Please close the rear end of our thruster housing. The rover has four thrusters, so we need 80 a year.

Datum is the housing's end face, 58 mm across. Its bore is 53.6 mm for the first 6.5 mm, tapers to 52 mm by 8.7 mm, and stays so to 16 mm. Three 3.4 mm holes for M3 screws pass its wall, evenly spaced, 4.2 mm in. The motor's windings start 18 mm in, and three phase wires need a loop of slack in front of them.

Outside, the closure takes a cable penetrator (M10 x 1, 8 mm of thread, 14 mm across flats), a plugged M10 x 1 port for a vacuum test, and a zinc button 12 mm across on an M3 screw. Water streams past it in both directions. It must hold out 0.3 MPa of seawater and come off for repair.

Water pressure pushes this cap onto the housing, so its screws only have to keep it from working loose. I turn it from 6061 bar and anodise it, all but the button's M3 thread and the 12 mm seat round it. Those are masked and stay bare, as the zinc protects the cap only where metal touches metal.

The spigot follows the housing in two steps. A 53.52 mm step fills the wide mouth and takes the three radial M3 screws there, outside the sealing bore, so the O-ring passes their holes unsqueezed. The 51.92 mm step carries one O-ring of 2.62 mm cord, in a groove that starts at 9.4 mm, just past the housing's taper. The spigot ends at 15 mm, 3 mm short of the windings, and is hollowed to 32 mm for the wires' loop.

The floor is 12 mm thick. That holds the ports' 8 mm threads and keeps the button's M3 hole blind. The ports stand 19 mm apart, enough for the penetrator's 14 mm hexagon and the plug's 14 mm head, with the button beside them.

Outside, a cone from 58 down to 42 mm eases the stream past the rim and leaves a flat for the fittings.

The model, in FreeCAD:

```python
"""Thruster cap."""

import math

import FreeCAD as App
import Part
from FreeCAD import Vector

Z = Vector(0, 0, 1)
EDGE = 0.5  # lead-in on turned edges
SLIP = 0.08  # taken off a spigot that carries O-rings
PITCH = {2.5: 0.45, 3: 0.5, 4: 0.7, 5: 0.8, 6: 1, 8: 1.25, 10: 1, 12: 1, 16: 1.5}
GLAND = {2.62: (2.05, 3.6), 1.5: (1.2, 2)}  # O-ring cord: depth and width of its groove
PORT = 10  # M10 x 1 port of a penetrator, connector or plug


def profile(points):
    """A face in the XZ plane through (diameter, z) points."""
    corners = [Vector(d / 2, 0, z) for d, z in points]
    return Part.Face(Part.makePolygon(corners + corners[:1]))


def tapped(at, along, size, thread):
    """A thread of that depth, drilled two pitches deeper."""
    d = round(size - PITCH[size], 2 if size < 3 else 1)
    depth = thread + 2 * PITCH[size]
    point = d / 2 / math.tan(math.radians(59))
    section = profile([(0, -1), (size, -1), (size, thread), (d, thread), (d, depth), (0, depth + point)])
    cutter = section.revolve(Vector(0, 0, 0), Z, 360)
    return cutter.transformed(App.Placement(at, App.Rotation(Z, along)).toMatrix())


def polar(r, angle, z=0):
    return Vector(r * math.cos(math.radians(angle)), r * math.sin(math.radians(angle)), z)


def spaced(count, first=0):
    return [first + k * 360 / count for k in range(count)]


def gland(z, bore, cord=2.62):
    """The groove on a spigot or rod for an O-ring that seals in that bore."""
    depth, width = GLAND[cord]
    root, mouth = round(bore - 2 * depth, 2), bore + 1
    section = profile([(root, z), (mouth, z), (mouth, z + width), (root, z + width)])
    return section.revolve(Vector(0, 0, 0), Z, 360)


def stepped(start, *steps, edge=EDGE, bore=False, sharp=None):
    """A turned contour as (diameter, z) points, with its outer edges broken, except at z = sharp.
    A step (d, z) runs straight to z; a step (d, z, d_end) is a cone; a step of diameter 0 is solid metal in a bore."""
    way, points, z = -1 if bore else 1, [], start
    for k, (d, end, *cone) in enumerate(steps):
        last = cone[0] if cone else d
        lower = k == 0 or way * (d - (steps[k - 1][2:] or steps[k - 1])[0]) > 2 * edge
        upper = end != sharp and (k == len(steps) - 1 or way * (last - steps[k + 1][0]) > 2 * edge)
        points += [(d - way * 2 * edge, z), (d, z + edge)] if lower and d and not cone else [(d, z)]
        points += [(last, end - edge), (last - way * 2 * edge, end)] if upper and d and not cone else [(last, end)]
        z = end
    return [p for k, p in enumerate(points) if k == 0 or p != points[k - 1]]


def half_section(contour):
    """The face between a contour and the axis, to be revolved."""
    points = [p for p in contour if p[0]]
    return profile([(0, points[0][1]), *points, (0, points[-1][1])])


POD_D = 58
POD_SEAT = 52
POD_MOUTH = 53.6
POD_PILOT = 6.5
POD_SCREW_AT = 4.2
POD_CAP_WALL, POD_SPIGOT = 12, 15
POD_CAP_OUT = stepped(-POD_CAP_WALL, (42, -4, POD_D), (POD_D, 0), (POD_MOUTH - SLIP, POD_PILOT), (POD_SEAT - SLIP, POD_SPIGOT))
POD_CAP_BORE = stepped(-POD_CAP_WALL, (0, 0), (32, POD_SPIGOT), bore=True)
POD_CAP_GLANDS = [gland(9.4, POD_SEAT)]
POD_CAP_TAPS = [tapped(polar(POD_MOUTH / 2, a, POD_SCREW_AT), polar(-1, a), 3, 6.6) for a in spaced(3, 60)]
POD_CAP_PORT, POD_TEST_PORT = (tapped(polar(9.5, a, -POD_CAP_WALL), Z, PORT, POD_CAP_WALL + 2) for a in spaced(2))
POD_ANODE = tapped(polar(13, 90, -POD_CAP_WALL), Z, 3, 6)

cap = half_section(POD_CAP_OUT).revolve(Vector(0, 0, 0), Z, 360)
cap = cap.cut(half_section(POD_CAP_BORE).revolve(Vector(0, 0, 0), Z, 360))
for cutter in [*POD_CAP_GLANDS, *POD_CAP_TAPS, POD_CAP_PORT, POD_TEST_PORT, POD_ANODE]:
    cap = cap.cut(cutter)

result = cap
Part.show(result)
```
